This is the lower half of a clamp that holds an underwater vehicle's electronics hull, 100 mm in diameter, above its deck; 120 are needed a year. From the hull's axis, the clamp's upper half meets it at height 0, with M4 screws coming down at 58.5 mm each side. A glued rubber liner, 2.2 mm thick when closed, lies between clamp and hull and pushes back with about 330 N a screw. The deck's top is 74 mm below the axis and has a groove 12.5 wide and 2 deep, with 3.5 mm screws coming up at 54 mm each side. A battery tube of 70 mm diameter passes underneath, its axis 99 mm below the hull's. Up to two cables, 4.6 mm across, run past each flank about 51 mm below the axis and must be held without tools. In one of the two places a 5 mm dowel rises through the part to key the hull. All of it works in sea water.

Seat, foot and cable notches lie in one outline, so I rout it from 12 mm rigid PVC plate. The liner's glue holds on PVC, and the plate fits the deck's groove.

The seat has a radius of 52.2, the hull plus the closed liner. The top faces meet the other half, so tightening the screws cannot crush the hull. M4 threads 14 deep at ±58.5 take the 330 N.

Below, an arch of 37.5 radius leaves 2.5 round the battery tube and a 9.3 web under the hull. The dowel presses into a 4.97 hole through that web. Both saddles have the hole, so they are one part.

Each flank has a notch 20 high with two open seats of 4.5 bore. Their throats are 4.16 wide, so a thumb pushes a 4.6 cable in and it stays. The foot has pilot holes of 2.7 for tapping screws.

The model, in CadQuery:

```python
"""Hull saddle. Origin on the hull's axis, y up."""

import math
import cadquery as cq

DECK_T = 8
CLAMP_T = 12
HOUSING = 2
SIDES = (1, -1)  # port, starboard
PITCH = {2: 0.4, 2.5: 0.45, 3: 0.5, 4: 0.7}
PILOT = {2.2: 1.7, 3.5: 2.7}
PILOT_DEPTH = 15
DECK_Z = 81
DECK_TOP = DECK_Z + DECK_T
HULL_Z = 163
TUBE_D = 100
POD_Z = 64
LINER = 2.2
KEY_SEAT = 4.97
SADDLE_ARCH = 37.5
SADDLE_HALF = 66
SADDLE_BOLT_X = 58.5
SADDLE_FOOT_X = 54
SADDLE_NOTCH = (53, 112, 20)  # cable notch: its floor's distance from the middle, its centre's height above the vehicle's feet (as is every _Z), and its size up the flank
SEAT_D, SEAT_SUNK, SEAT_PITCH = 4.5, 1.4, 7  # open holes in the notches' floors, into which the cables snap
SEAT_MOUTH = 4.3  # a second bore, centred on the floor, blunts each seat's lips and leads the cable in
SADDLE_SEATS = [(s * (SADDLE_NOTCH[0] - SEAT_SUNK), SADDLE_NOTCH[1] - HULL_Z + k * SEAT_PITCH / 2) for k in (-1, 1) for s in SIDES]
SADDLE_MOUTHS = [(x + math.copysign(SEAT_SUNK, x), y) for x, y in SADDLE_SEATS]
M4_THREAD = 14
M4_DRILL = 17


def both_sides(half):
    return half + [(-x, y) for x, y in reversed(half) if x]


def through(d, places):
    """Cutters through the saddle's thickness."""
    return cq.Workplane("XY").pushPoints(places).circle(d / 2).extrude(CLAMP_T, both=True)


def rod(d, y0, y1, xs):
    """Upright cutters from y0 down to y1 at each x."""
    return cq.Workplane("XZ", origin=(0, y0, 0)).pushPoints([(x, 0) for x in xs]).circle(d / 2).extrude(y0 - y1)


foot = DECK_TOP - HOUSING - HULL_Z
floor, level, width = SADDLE_NOTCH
bolts = [s * SADDLE_BOLT_X for s in SIDES]
feet = [s * SADDLE_FOOT_X for s in SIDES]

saddle = (
    cq.Workplane("XY", origin=(0, 0, -CLAMP_T / 2))
    .polyline(both_sides([(SADDLE_HALF, foot), (SADDLE_HALF, level - HULL_Z - width / 2),
                          (floor, level - HULL_Z - width / 2), (floor, level - HULL_Z + width / 2),
                          (SADDLE_HALF, level - HULL_Z + width / 2), (SADDLE_HALF, 0)]))
    .close()
    .extrude(CLAMP_T)
)
# the notches' inner corners, then all outer ones but the feet's
saddle = saddle.edges("|Z").filter(lambda e: abs(e.Center().x) < floor + 1).fillet(4)
saddle = saddle.edges("|Z").filter(lambda e: abs(e.Center().x) > SADDLE_HALF - 1 and e.Center().y > foot + 1).fillet(2)

saddle = (
    saddle
    .cut(through(TUBE_D + 2 * LINER, [(0, 0)]))
    .cut(through(2 * SADDLE_ARCH, [(0, POD_Z - HULL_Z)]))
    .cut(through(SEAT_D, SADDLE_SEATS))
    .cut(through(SEAT_MOUTH, SADDLE_MOUTHS))
    .cut(rod(4, 0, -M4_THREAD, bolts))
    .cut(rod(4 - PITCH[4], 0, -M4_DRILL, bolts))
    .cut(rod(KEY_SEAT, 0, foot, [0]))
    .cut(rod(PILOT[3.5], foot + PILOT_DEPTH, foot, feet))
)

result = saddle
```
